- Sits between a steel hold-down strap and the top of a 20 kg battery in a small tracked vehicle.
- Must keep the battery from rattling and the strap from rubbing through its plastic case.
- The strap is 28 mm wide, 2 mm thick and flat for 295 mm between its bends.
- The battery's top is flat for 290 mm under it.
- With the strap screwed down, 4 mm remain between the two.
- It should stay with the strap when the battery is lifted out.
- The closed hull may hold some damp.
- Two straps per vehicle make 40 pads a year.

The pad must press on the battery even when sizes vary a little, so it has to be thicker than the gap and soft. Closed-cell EPDM foam does this and does not soak up damp.

It is 6 mm thick and near the strap's bends it is squeezed to 4 mm, by a third of its height. That leaves some spring in it when the battery jolts. In the middle it is squeezed less, because the strap is only 2 mm steel. Held at 4 mm all along, even a soft foam at 20 kPa would push up with 260 x 28 x 0.02 = 146 N. That would bow the strap by about 5 mm, more than the 2 mm of squeeze: 3 mm if its corners stayed square, and 2 mm more because its legs, some 130 mm tall, bend and let them turn. So the pad holds the battery down mainly near its two ends.

The width matches the strap's 28 mm. The length is 260 mm, so each end stays 17.5 mm short of the strap's bend and 15 mm short of the battery's rounded edge. The foam is not pinched there. Corners of 3 mm radius are less likely to peel.

It is cut from sheet and glued under the strap, so both lift away together.

The model, in CadQuery:

```python
"""Battery pad."""

import cadquery as cq

PAD_T = 6

result = cq.Workplane("XY").rect(260, 28).extrude(PAD_T).edges("|Z").fillet(3)
```
